Design a small hand-operated valve cap for a resist filter. Each filter has two, one for air and one for draining, so 100,000 a year.

It goes on a stub moulded into the polypropylene housing. Heights are from the boss face around the stub:
- External thread M10 × 1, stub top at 8.5 mm.
- Inside the stub, a 6.9 mm bore down to a ledge at 0.3 mm, then a 5.6 mm well.
- Below that, a 90° conical seat with its apex at −4.4 mm, opening into a 2 mm hole.
- An O-ring, 4.5 × 1.5 mm, is available for the 6.9 mm bore.

A male Luer slip (ISO 80369-7) on the waste line plugs into the cap from above. A pipe fitting comes within 10 mm of the stub's axis on one side.

Gloved fingers open and shut it, with up to 0.5 N·m, and must stay dry. Shut, it holds 5.2 bar for a year at up to 50 °C without relying on rubber. Resist and PGMEA pass through it.

The stub already offers a hard seat, so the cap carries a 4.6 mm needle with a matching 90° point, PP on PP. The collar stays 0.5 mm off the boss, which lets the needle shut first.

One turn lifts it 1 mm. Liquid then enters a 1.2 mm cross hole, passes through a 1.6 mm bore and leaves by the Luer socket, 4.3 mm at the mouth with a 6% taper. The O-ring sits on the needle between the stub's ledge and the cap's shoulder. It is squeezed 23% and keeps the thread dry. Past about 1.5 turns the cross hole could reach it.

At 0.5 N·m I estimate 290 N wet on the 10.9 mm² beside the cross hole, or 27 MPa. That is the weak spot, to be tested.

The cap is injection moulded in PP on an unscrewing core, while eight notches in the rim stop it turning. The cross hole is drilled afterwards.

The part in build123d (millimetres):

```python
"""Vent cap."""

from math import radians, tan
from build123d import *

DRAFT = 0.5  # degrees, in the bleed bore
SLEEVE_DRAFT = 0.6  # degrees, on the stem
CUP_DRAFT = 1  # degrees, on the cap's outside
SHORT_DRAFT = 2  # degrees, on the collar
STUB_D = 10
CAP_D, CAP_H, CAP_EDGE = 12.5, 11, 1
COLLAR_D, COLLAR_H = 14, 1.2
CAP_DEPTH = 9
LEAD_IN = 0.4
NOTCHES, NOTCH_W, NOTCH_R, NOTCH_DEPTH = 8, 1.5, 6.2, 0.5  # hold the cap while the mould's core unscrews
STEM_D, STEM_Z = 6.6, 2  # heights count from the cap's rim
NEEDLE_D, NEEDLE_Z, POINT_H = 4.6, -2.6, 1.5
BLEED_D, CROSS_D, CROSS_Z = 1.6, 1.2, -1.6
LUER_D, LUER_DEPTH, LUER_TAPER = 4.3, 7.5, 0.06  # female Luer slip for the waste line, ISO 80369-7
UP = (Align.CENTER, Align.CENTER, Align.MIN)


def lean(height, angle=SHORT_DRAFT):
    return height * tan(radians(angle))


def cap_moulding():
    luer_floor, bleed_floor = CAP_H - LUER_DEPTH, CROSS_Z - BLEED_D / 2
    with BuildPart() as cap:
        Cone(CAP_D / 2, CAP_D / 2 - lean(CAP_H, CUP_DRAFT), CAP_H, align=UP)
        fillet(cap.edges().sort_by(Axis.Z)[-1], CAP_EDGE)
        Cone(COLLAR_D / 2, COLLAR_D / 2 - lean(COLLAR_H), COLLAR_H, align=UP)
        Cylinder(STUB_D / 2, CAP_DEPTH, align=UP, mode=Mode.SUBTRACT)
        chamfer(cap.edges().group_by(Axis.Z)[0].sort_by(SortBy.LENGTH)[0], LEAD_IN)
        with PolarLocations(NOTCH_R, NOTCHES):
            Box(NOTCH_W, NOTCH_W, NOTCH_DEPTH, align=(Align.MAX, Align.CENTER, Align.MIN), mode=Mode.SUBTRACT)
        with BuildSketch(Plane.XZ):  # stem and needle
            Polygon((0, NEEDLE_Z - POINT_H), (NEEDLE_D / 2 - POINT_H, NEEDLE_Z - POINT_H), (NEEDLE_D / 2, NEEDLE_Z),
                    (NEEDLE_D / 2, STEM_Z), (STEM_D / 2, STEM_Z), (STEM_D / 2 + lean(CAP_DEPTH - STEM_Z, SLEEVE_DRAFT), CAP_DEPTH),
                    (0, CAP_DEPTH), align=None)
        revolve()
        with BuildSketch(Plane.XZ):  # bleed bore and Luer socket
            Polygon((0, bleed_floor), (BLEED_D / 2, bleed_floor), (BLEED_D / 2 + lean(luer_floor - bleed_floor, DRAFT), luer_floor),
                    ((LUER_D - LUER_DEPTH * LUER_TAPER) / 2, luer_floor), (LUER_D / 2, CAP_H), (0, CAP_H), align=None)
        revolve(mode=Mode.SUBTRACT)
    return cap.part


with BuildPart() as cap:
    add(cap_moulding())
    with Locations(Plane.YZ.shift_origin((0, 0, CROSS_Z))):
        Hole(CROSS_D / 2)

result = cap.part
```
